- Forms the bolting edge at one end of a sealed oil tank, on a finned wall of 1 mm steel sheet.
- Datum: middle of the wall's outer face, level with the gasket's seat.
- The tank is 400 wide outside. The wall's top edge lies 23 below the seat, and its fins start 51 below.
- A 5 mm cover is held by six M10 bolts, 22.5 out from the wall, at ±44.5, ±133.5 and ±222.5. The outermost two are shared with the rims of the long sides, which meet this one at the corners.
- The gasket is 25 wide, centred on the bolts, and squeezed from 8 to 6. A 6 mm square stop bar is welded on between it and the tank's inside.
- Lashing loops are welded to upright faces at the corners, about 20 below the seat.
- Gas at 35 kPa pulls 0.45 kN on each bolt.
- The cover's skirt hangs 50 out from the wall.
- Outdoors; 2,000 a year.

A 1 mm wall can't hold a bolted gasket, so it needs a stiff edge with a flat seat and a face to weld to. Rolled steel angle has both. 50 x 40 x 4 isn't a usual stock size, so 50 x 50 x 4 is bought and one leg is sawn down to 40; left whole, it would touch the cover's skirt. Beyond that it only needs sawing to length and drilling, and it welds to the sheet.

The flange is 40 wide. Squeezed by a quarter, the 25 mm gasket spreads to 25 x 8/6 = 33, and the stop bar takes 6 more. The leg is 50 deep: it laps the wall by 27 and ends 1 above the fins, so it backs the sheet right down to them. It also gives the lashing loops their upright face.

At 4 thick, the gas's 450 N a bolt, on a lever of 18.5, bends the flange by 450 x 18.5/(89 x 4²/6) = 35 MPa. Careless tightening bends it far more. Once the cover has landed on the stop bar, each further kN in a bolt costs 1000 x 18.5/237 = 78 MPa, so mild steel's 235 MPa is reached after 3 kN more, or on an M10 only some 6 N m above the torque that squeezes the gasket. The bolts must therefore be tightened crosswise just until the cover lands on the bar, and never to an M10's usual torque.

The ends are mitred at 45° to meet the long rims. The corner bolts fall exactly on these mitres, so each end carries half a hole, with four whole 11 mm holes between.

CAD program (build123d, mm):

```python
"""End rim."""

from build123d import *

CLEAR = {4: 4.5, 5: 5.5, 6: 6.6, 8: 9, 10: 11, 12: 13, 16: 17.5, 20: 21}
TANK_L, TANK_W = 888, 398  # inside the fin walls
WALL_T = 1
OUT_X, OUT_Y = TANK_L / 2 + WALL_T, TANK_W / 2 + WALL_T
RIM_W = 40
RIM_LEG = 50
RIM_T = 4
BOLT_X = 467.5
BOLT_Y = 222.5
BOLTS_END = 6
BOLT_COLUMN = [-BOLT_Y + k * 2 * BOLT_Y / (BOLTS_END - 1) for k in range(1, BOLTS_END - 1)]


def outline(points, plane=Plane.XZ):
    """A closed outline through (u, v) or (u, v, corner radius)."""
    with BuildSketch(plane) as sketch:
        with BuildLine():
            Polyline(*[point[:2] for point in points], close=True)
        make_face()
        for u, v, radius in [point for point in points if len(point) == 3]:
            fillet(sketch.vertices().sort_by_distance((u, v))[0], radius)
    return sketch.sketch


half = OUT_Y
gauge = BOLT_X - OUT_X
holes = [-BOLT_Y, *BOLT_COLUMN, BOLT_Y]

section = [(0, 0), (RIM_W, 0), (RIM_W, -RIM_T), (RIM_T, -RIM_T), (RIM_T, -RIM_LEG), (0, -RIM_LEG)]
mitred = [(-half, 0), (half, 0), (half + RIM_W, RIM_W), (-half - RIM_W, RIM_W)]
with BuildPart() as angle:
    extrude(outline(section, Plane.YZ), half + RIM_W, both=True)
    extrude(outline(mitred, Plane.XY), RIM_LEG, both=True, mode=Mode.INTERSECT)
    with Locations(*[(x, gauge) for x in holes]):
        Hole(CLEAR[10] / 2)

result = angle.part
```
